We need 300 a year of the cylinder that closes the rear of a pneumatic gripper and works at up to 7 bar. Measured from its mouth, a 62.96 mm spigot on the housing enters 7 mm, with a 63x2 O-ring round its root; a 27 mm long piston with 63 mm packing then travels 20 mm and stops on the cylinder's floor, its rim set back 4 mm in front and 3 mm behind on 52 mm bosses. Four M8x60 cap screws at ±26 and ±32 mm from the axis reach 11 mm into the housing; G1/8 air connections belong on the right, the user's T-slot switches (5.2 mm mouth) must sense the piston's magnet from the left, and the height may not pass 95 mm.

The switches need long slots and a non-magnetic wall. An extruded 6063-T6 profile gives both, so the T-slots cost no milling. I saw it 62 mm long, drill and tap it, and bore it last, which takes off the burrs from the ports. It is then anodised.

The section is 84 mm square with its corners cut by 10 mm. The 63 mm bore is blind and 54 mm deep: 7 for the spigot, 20 of travel and 27 of piston. The 8 mm floor sees about 0.75 x 0.7 x 31.5²/8² = 8 MPa.

At the mouth a 66.2 mm seat squeezes the 2 mm O-ring into 1.62 mm, or 19 per cent. A 20 degree taper behind it leads the piston packing in. The ports lie 11 and 52 mm from the mouth, opposite the piston's set-back rims at its two stops, so air can always enter. The screw heads sink 13 mm, which leaves 49 mm under them.

The model, in FreeCAD:

```python
"""Cylinder. Blind cylinder along z, its mouth at z = 0."""

import math
import FreeCAD as App
import Part
from FreeCAD import Vector

CLEARANCE_HOLE = {2.5: 2.9, 6: 6.6, 8: 9, 10: 11}  # ISO 273, medium
COUNTERBORE = {6: 11, 8: 14, 10: 18}
EDGE = 0.5  # broken edges and hole mouths
SEAL_LEAD_ANGLE = 20
BORE = 63
STROKE = 20  # of the piston, and of each jaw
FLATS = 84
SPIGOT_L = 7
CYLINDER_L, CYLINDER_CORNER = 62, 10
TIE_X = 26
TIE_Z = 32
TIE_SINK = 13
MOUTH_D, MOUTH_DEPTH, MOUTH_LEAD = 66.2, 2.7, 1.5  # seat of the O-ring 63 x 2
PORT = dict(d=9.728, pitch=0.907, core=8.8, depth=7, drilled=8.5)  # G1/8 to ISO 228
PORT_AT, PASSAGE_D = (11, 52), 3.5  # closing and opening port, from the mouth
SLOT_Z, SLOT_MOUTH, SLOT_W, SLOT_LIP, SLOT_DEPTH = 9, 5.2, 6.5, 1.4, 5.4  # T-slots for cylinder switches
PISTON_L = 27
BORE_DEPTH = SPIGOT_L + STROKE + PISTON_L
SIDES = (-1, 1)
TIE_HOLES = [(s * TIE_X, t * TIE_Z) for t in SIDES for s in SIDES]
SEAL_SLOPE = math.tan(math.radians(SEAL_LEAD_ANGLE))


def mouth_d(thread):
    return thread["d"] + thread["pitch"] / 2


def tapped_hole(thread, at, direction):
    """The cutters of a blind tapped hole with a chamfered mouth."""
    radius, mouth = thread["d"] / 2, mouth_d(thread) / 2
    return [
        Part.makeCone(mouth, radius, mouth - radius, at, direction),
        Part.makeCylinder(radius, thread["depth"], at, direction),
        Part.makeCylinder(thread["core"] / 2, thread["drilled"], at, direction),
    ]


def polygon_face(points):
    return Part.Face(Part.makePolygon(points + points[:1]))


def half_section(points):
    """The half section of a turned piece, from (diameter, z) points."""
    return polygon_face([Vector(d / 2, 0, z) for d, z in points])


def cylinder_section():
    """The extruded section, counter-clockwise: its eight corners, and the two T-slots in its left side.
    The die's small corner radii are left out"""
    half, flat = FLATS / 2, FLATS / 2 - CYLINDER_CORNER
    upper_half = [(0, SLOT_MOUTH / 2), (SLOT_LIP, SLOT_MOUTH / 2), (SLOT_LIP, SLOT_W / 2), (SLOT_DEPTH, SLOT_W / 2)]
    slot = upper_half + [(depth, -y) for depth, y in reversed(upper_half)]
    corners = [(-half, -flat), (-flat, -half), (flat, -half), (half, -flat), (half, flat), (flat, half), (-flat, half), (-half, flat)]
    return corners, [[(depth - half, centre + y) for depth, y in slot] for centre in (SLOT_Z, -SLOT_Z)]


corners, slots = cylinder_section()
cylinder = polygon_face([Vector(x, y, 0) for x, y in corners]).extrude(Vector(0, 0, CYLINDER_L))
top_edges = [e for e in cylinder.Edges if e.BoundBox.ZMin > CYLINDER_L - 0.01]
cylinder = cylinder.makeChamfer(EDGE, top_edges)

for slot in slots:
    cylinder = cylinder.cut(polygon_face([Vector(x, y, 0) for x, y in slot]).extrude(Vector(0, 0, CYLINDER_L)))

bore = [(0, 0), (MOUTH_D + 2 * EDGE, 0), (MOUTH_D, EDGE), (MOUTH_D, MOUTH_DEPTH), (BORE + 2 * MOUTH_LEAD * SEAL_SLOPE, MOUTH_DEPTH),
        (BORE, MOUTH_DEPTH + MOUTH_LEAD), (BORE, BORE_DEPTH), (0, BORE_DEPTH)]
cylinder = cylinder.cut(half_section(bore).revolve(Vector(0, 0, 0), Vector(0, 0, 1), 360))

down = Vector(0, 0, -1)
for x, y in TIE_HOLES:
    top = Vector(x, y, CYLINDER_L)
    sink_r = COUNTERBORE[8] / 2
    for cutter in (
        Part.makeCylinder(CLEARANCE_HOLE[8] / 2, CYLINDER_L, top, down),
        Part.makeCylinder(sink_r, TIE_SINK, top, down),
        Part.makeCone(sink_r + EDGE, sink_r, EDGE, top, down),
    ):
        cylinder = cylinder.cut(cutter)

inward = Vector(-1, 0, 0)
for z in PORT_AT:
    at = Vector(FLATS / 2, 0, z)
    for cutter in tapped_hole(PORT, at, inward) + [Part.makeCylinder(PASSAGE_D / 2, FLATS / 4, at, inward)]:
        cylinder = cylinder.cut(cutter)

result = cylinder.removeSplitter()
Part.show(result)
```
